Where a drone's arm folds, its hinge opens and spray could run along the hollow arm into the electronics. Something has to close the passage round the motor's lead.

- The passage is an octagon, 36.6 mm across flats at its mouth with about 5 mm corners, narrowing by 0.6 degrees a side over 14 mm. From 3 mm inside the mouth its floor is open: a slot 16 mm wide makes room for the hinge's knuckle, which comes within 5 mm of the mouth.
- The end of the aluminium arm closes against the mouth afterwards.
- The lead is a braided bundle about 10 mm thick, in the middle of the passage. Under the braid are two cores of 4.5 mm and two of about 1.5 mm, with gaps between them. It must not slide when the arm folds.
- Its plugs are larger than the lead.
- Pesticide, fertiliser and water, 0 to 40 °C, no pressure.
- It is fitted by hand; 12,000 are needed a year.

There is no pressure to hold, only splashes, so a flat piece of rubber is enough round the lead. EPDM stands water, fertiliser and weather, and a die cuts the piece from sheet with no mould. It swells in the oils and aromatic solvents of some pesticides; diluted splashes do it little harm, but a bung that has swollen or gone soft must be replaced.

The outline is an octagon 37.2 mm across flats, 0.6 mm more than the mouth of the passage, so it goes in squeezed and stays tight as the passage narrows. It is 4 mm thick, stiff enough not to fold over when pushed in. It must lie flush with the mouth: there it has 3 mm of floor under it before the slot begins, and stays 1 mm clear of the knuckle. The end of the arm then keeps it from backing out.

The 9.4 mm hole is smaller than the lead and grips its braid, so the slack needed for folding stays on the hinge's side. As the plugs don't pass the hole, the fitter cuts one slit with a knife and lays the lead in from the side; the squeeze closes the slit again.

The bung doesn't close the braid itself. The cores fill about 35 of the hole's 69 mm², and spray could creep through the rest into the arm. So before the bung goes on, the fitter presses neutral-cure silicone sealant through the braid until it fills the gaps between the cores, over about 10 mm where the hole will grip it, 396 mm along the lead from the motor's speed controller. It is wiped flush and left for a week, as it cures only 2 to 3 mm deep in the first day and ever more slowly towards the middle, 5 mm down. The hole then grips a filled braid, and the bung can still be replaced without new sealant.

The model, in FreeCAD:

```python
"""Lead bung. Grips the arm lead and shuts the open hinge against spray; a knife slit lets the lead in"""

import FreeCAD as App
import Part
from FreeCAD import Vector
from math import sqrt

ARM_CORNER = 6
BUNG_AF, BUNG_T, BUNG_HOLE = 37.2, 4, 9.4


def octagon(flats):
    a = flats / 2
    b = flats / sqrt(2) - a
    return [(a, -b), (a, b), (b, a), (-b, a), (-a, b), (-a, -b), (-b, -a), (b, -a)]


points = [Vector(x, y, 0) for x, y in octagon(BUNG_AF)]
bung = Part.Face(Part.makePolygon(points + points[:1])).extrude(Vector(0, 0, BUNG_T))
corners = [e for e in bung.Edges if e.BoundBox.ZLength > BUNG_T / 2]
bung = bung.makeFillet(ARM_CORNER, corners)
# the braid it grips is filled with silicone sealant first
bung = bung.cut(Part.makeCylinder(BUNG_HOLE / 2, BUNG_T + 2, Vector(0, 0, -1)))

result = bung
Part.show(result)
```
